The steering of a model truck has a cross link carried by two cranks, and this is the crank on the left, which the link drives. It turns on an 8 mm steel post that stands 22 mm above the chassis under a 12 mm head. The link's 7.85 mm hole lies 28 mm ahead of the post when the wheels are straight, with the link's faces 6.7 and 13 mm above the chassis; the link must turn there and stay on. A fixed stop 9 mm across and 12 mm high stands 12.3 mm ahead of the post and 17.2 mm toward the truck's middle, and has to end the swing at 23 degrees. The link pushes with up to 86 N. Sand gets in, nobody will oil it, and 10,000 are needed a year.

A moulding in PA6 with 30% glass runs on the steel post without a bearing. The hub is 21.7 mm tall and fills the post under its head with 0.3 mm of play, which holds the crank's tilt to about 1 degree, or 0.5 mm at the link's pivot. The bore has draft from both ends and is tightest in the middle, 8.14 mm.

The arm is 13 mm wide because its flank must meet the stop at 23 degrees. It is 5.8 mm thick and passes under the link with 0.2 mm to spare. Against the stop, 86 N acts 10 mm beyond the contact and bends the arm with 0.86 N m, only about 5 MPa.

A 7.5 mm boss on the arm is the link's pivot. It stands 0.2 mm above the link, so a flanged 4 x 12 mm thread-forming screw, driven into its cored hole, holds the link without clamping it. A 12 mm foot ring keeps the arm 0.6 mm off the chassis. All of this draws along the pivot, with no slides.

CAD program (CadQuery, mm):

```python
"""Left bellcrank. The post's axis is at x = y = 0, the chassis's upper face at z = 50, and the truck's front toward -x."""

import cadquery as cq
from math import radians, tan

DRAFT = 0.6
SLOPE = tan(radians(DRAFT))
FLOOR = 50
BALL_HALF = 6
LINK_Z = 69
CRANK_ARM = 28
LEVER_W = 13
POST_D = 8
POST_H = 22

LINK_TOP, CRANK_LOW, CRANK_TOP = LINK_Z - BALL_HALF, FLOOR + 0.7, FLOOR + 6.5


def turned(points, x=0):
    """Round body about the upright axis at x, from its (radius, z) profile."""
    return cq.Workplane("XZ", origin=(x, 0, 0)).polyline(points).close().revolve(360, (0, 0), (0, 1))


low = CRANK_LOW
link_tip = LINK_TOP + 0.2
post_tip = FLOOR + POST_H - 0.2

# Flat bar with round ends
lever = (
    cq.Workplane("XY", origin=(-CRANK_ARM / 2, 0, low))
    .slot2D(CRANK_ARM + LEVER_W, LEVER_W)
    .extrude(CRANK_TOP - low, taper=DRAFT)
)

# Drafted round boss, 7.5 across at its tip
link_boss = turned(
    [
        (0, CRANK_TOP),
        (7.5 / 2 + SLOPE * (link_tip - CRANK_TOP), CRANK_TOP),
        (7.5 / 2, link_tip),
        (0, link_tip),
    ],
    -CRANK_ARM,
)

# Cored hole for a thread-forming screw; it has its true size halfway along what the screw enters
screw = 4
depth = link_tip - low
pilot = turned(
    [
        (0, low),
        ((0.8 * screw - SLOPE * depth) / 2, low),
        ((0.8 * screw + SLOPE * depth) / 2, link_tip),
        (0, link_tip),
    ],
    -CRANK_ARM,
)

post_boss = turned(
    [
        (0, FLOOR + 0.1),
        (12 / 2, FLOOR + 0.1),
        (12 / 2, low),
        ((LEVER_W + 1) / 2 + SLOPE * (post_tip - low), low),
        ((LEVER_W + 1) / 2, post_tip),
        (0, post_tip),
    ]
)

# The bore widens from its middle towards both ends
post_bore = turned(
    [
        (0, FLOOR),
        ((POST_D + 0.38) / 2, FLOOR),
        ((POST_D + 0.14) / 2, FLOOR + POST_H / 2),
        ((POST_D + 0.38) / 2, FLOOR + POST_H),
        (0, FLOOR + POST_H),
    ]
)

result = lever.union(link_boss).cut(pilot).union(post_boss).cut(post_bore)
```
